Main shaft of a 1.8 kW servo motor. Positions are from the motor's mounting face, forward positive, in mm.

| Neighbour | Interface |
|---|---|
| Load | 24 h6 from +18 to the tip at +58, key 8 x 7 x 25 flush with the tip, M5 thread 12 deep |
| Seal | lips on 28, from -0.9 to +5.5 |
| Front bearing | bore 30, from -5 to -21, fixes the shaft endways |
| Rotor core | bore 32, from -27 to -93, tongue 6 wide and 2.4 high; a 1.9 plate at each end |
| Rear bearing | bore 20, from -113 to -127, free to slide in its housing |
| Encoder coupling | bore 5 with a flat 2 from the axis, 4.8 long, behind the rear bearing |

Loads: 980 N across the tip, 392 N along either way, 28.7 N m at peak, 3000 rpm. Oil reaches the seal. The core's stack height varies by half a sheet of 0.5. Yearly need: 20,000.

Bending settles the strength. At the keyway's inner end, 29 mm from the tip, 980 N gives 28.4 N m, or 36 MPa on the 20 mm core left there. The front circlip groove has it harder: 63 mm from the tip, 980 N gives 61.7 N m, or 27 MPa on its 28.6 mm, and its sharp corners raise that about threefold, to 80 MPa, reversed in each turn. C45 endures some 250 MPa of such bending, so it carries that easily, and its seal land can be hardened against wear. The shaft is turned from bar, milled, and ground on the output end, seal land and bearing seats.

Diameters fall from a 36 mm collar toward both ends, so everything slides on from its own side. The collar stops the front bearing on one face and the rotor's front plate on the other. Circlip grooves of 28.6 and 30.3 mm hold them there. The second sits 0.3 mm back, for the scatter in stack height.

Bearing seats are 0.01 over size for a light press. The core's seat is 0.06 under, for adhesive, and a 6.06 mm groove takes the tongue. A radius of about 5 mm leads from 24 to 28. The rear stub is 4.9 mm with a flat, to enter the coupling freely.

CAD program (CadQuery, mm):

```python
"""Shaft."""

import math
import cadquery as cq

LEAD_IN = 0.5
NOSE = 0.4  # radius of turned inside corners
PITCH = {2: 0.4, 2.5: 0.45, 3: 0.5, 4: 0.7, 5: 0.8, 6: 1}
DRILL_POINT = 140
SEAL_FLOOR = -1.5
FRONT_BEARING = (30, 62, 16)  # 6206 of the high-capacity series, the located one
FRONT_BEARING_Z = -5  # its front face
RETAINER_Z = FRONT_BEARING_Z - FRONT_BEARING[2]
REAR_BEARING = (20, 47, 14)  # 6204, the floating one
REAR_BEARING_Z = -113  # its front face
STACK = 66
STACK_FRONT = -27
STACK_REAR = STACK_FRONT - STACK
CORE_BORE = 32
DRIVE_W, DRIVE_H, DRIVE_PLAY = 6, 2.4, 0.06
BALANCE_T = 1.9
STACK_PLAY = 0.3
TIP_Z, END_D, END_L, SHOULDER_D, SHOULDER_Z, SHOULDER_R = 58, 24, 40, 28, 14, 5
KEY_W, KEY_H, KEY_L, KEYWAY, KEY_GRIP = 8, 7, 25, 4, 0.02  # the keyway is P9
END_THREAD = 12
COLLAR_D, WAIST_D, STUB_D, STUB_L, STUB_FLAT = 36, 26, 5, 4.8, 2
BEARING_GRIP = 0.01
HUB_PLAY = 0.1
BOND_PLAY = 0.06
CLIP_SLOT = 1.6
CLIP_LAND = 2.6
FRONT_CLIP_GROOVE, CORE_CLIP_GROOVE = 28.6, 30.3  # DIN 471, 30 and 32
CORE_CLIP_Z = STACK_REAR - BALANCE_T - STACK_PLAY
STUB_Z = REAR_BEARING_Z - REAR_BEARING[2] - LEAD_IN


def tan(angle):
    return math.tan(math.radians(angle))


def section(*corners):
    """Half of a round piece, as (radius, z); a third number rounds that corner."""
    points = [corner[:2] for corner in corners]
    sketch = cq.Sketch().polygon([*points, points[0]])
    for u, v, radius in (corner for corner in corners if len(corner) == 3):
        sketch.reset().vertices(cq.selectors.NearestToPointSelector((u, v, 0))).fillet(radius)
    return sketch.reset()


def tap_drill(d, thread):
    """Diameter and full depth of the hole under a blind thread."""
    return d - PITCH[d], thread + 2 * PITCH[d]


def tapped(d, thread):
    """What a blind tapped hole takes away, from z = 0 down."""
    core, depth = tap_drill(d, thread)
    r, mouth = d / 2, 0.2
    return (
        cq.Workplane("XZ")
        .polyline([(0, 0), (r + mouth, 0), (r, -mouth), (r, -thread), (core / 2, -thread), (core / 2, -depth), (0, -depth - core / 2 / tan(DRILL_POINT / 2))])
        .close()
        .revolve(360, (0, 0), (0, 1))
    )


END_R, SHOULDER, FRONT_JOURNAL, CORE_SEAT = (END_D - 0.01) / 2, SHOULDER_D / 2, (FRONT_BEARING[0] + BEARING_GRIP) / 2, (CORE_BORE - BOND_PLAY) / 2
REAR_JOURNAL, STUB = (REAR_BEARING[0] + BEARING_GRIP) / 2, (STUB_D - HUB_PLAY) / 2
COLLAR_Z, SEAT_END = STACK_FRONT + BALANCE_T, CORE_CLIP_Z - CLIP_SLOT - CLIP_LAND
BLEND = math.degrees(2 * math.atan((SHOULDER_D - END_D) / 2 / (TIP_Z - END_L - SHOULDER_Z)))  # the arc from the shaft end up to its shoulder
SHAFT_FRONT = [(END_R - 1, TIP_Z), (END_R, TIP_Z - 1), (END_R, TIP_Z - END_L - (SHOULDER_R - 0.1) * tan(BLEND / 2), SHOULDER_R - 0.1),
               (SHOULDER, SHOULDER_Z), (SHOULDER, SEAL_FLOOR + 0.6), (FRONT_JOURNAL, SEAL_FLOOR - 0.1), (FRONT_JOURNAL, RETAINER_Z, NOSE), (COLLAR_D / 2, RETAINER_Z)]
SHAFT_REAR = [(STUB - 0.3, STUB_Z - STUB_L), (STUB, STUB_Z - STUB_L + 0.5), (STUB, STUB_Z, 0.2), (REAR_JOURNAL - LEAD_IN, STUB_Z), (REAR_JOURNAL, STUB_Z + LEAD_IN),
              (REAR_JOURNAL, REAR_BEARING_Z, NOSE), (WAIST_D / 2 - 0.3, REAR_BEARING_Z), (WAIST_D / 2, REAR_BEARING_Z + 0.3), (WAIST_D / 2, SEAT_END, 1),
              (CORE_SEAT - LEAD_IN, SEAT_END), (CORE_SEAT, SEAT_END + LEAD_IN), (CORE_SEAT, COLLAR_Z), (COLLAR_D / 2, COLLAR_Z)]
CLIP_GROOVES = [(FRONT_CLIP_GROOVE, FRONT_BEARING_Z), (CORE_CLIP_GROOVE, CORE_CLIP_Z - CLIP_SLOT)]  # diameter, rear flank
DRIVE_FLOOR, FLAT = CORE_BORE / 2 - DRIVE_H - 0.3, STUB_FLAT - HUB_PLAY / 2

shaft = (
    cq.Workplane("XZ")
    .placeSketch(section((0, STUB_Z - STUB_L), *SHAFT_REAR, *SHAFT_FRONT[::-1], (0, TIP_Z)))
    .revolve(360, (0, 0), (0, 1))
)
for d, z in CLIP_GROOVES:
    shaft = shaft.cut(cq.Workplane("XY", origin=(0, 0, z)).circle(COLLAR_D).circle(d / 2).extrude(CLIP_SLOT))

keyway = (
    cq.Workplane("ZX", origin=(0, END_D / 2 - KEYWAY, TIP_Z - KEY_L / 2))
    .slot2D(KEY_L + KEY_W - KEY_GRIP, KEY_W - KEY_GRIP)
    .extrude(KEY_H)
)
# the groove that the rotor laminations drive
drive_groove = (
    cq.Workplane("ZX", origin=(0, DRIVE_FLOOR, (STACK_FRONT + SEAT_END) / 2))
    .slot2D(STACK_FRONT - SEAT_END + DRIVE_W + DRIVE_PLAY, DRIVE_W + DRIVE_PLAY)
    .extrude(KEY_H)
)
# drives the coupling hub
stub_flat = cq.Workplane("XY", origin=(0, FLAT, STUB_Z - STUB_L)).box(STUB_D, STUB_D, STUB_L, centered=(True, False, False))
shaft = shaft.cut(keyway).cut(drive_groove).cut(stub_flat)

shaft = shaft.cut(tapped(5, END_THREAD).translate((0, 0, TIP_Z)))
# centres
front_centre = cq.Solid.makeCone(3.5, 0, 3.5 / tan(30), cq.Vector(0, 0, TIP_Z), cq.Vector(0, 0, -1))
rear_centre = cq.Solid.makeCone(1.2, 0, 1.2 / tan(30), cq.Vector(0, 0, STUB_Z - STUB_L), cq.Vector(0, 0, 1))
shaft = shaft.cut(cq.Workplane(obj=front_centre)).cut(cq.Workplane(obj=rear_centre))

result = shaft
```
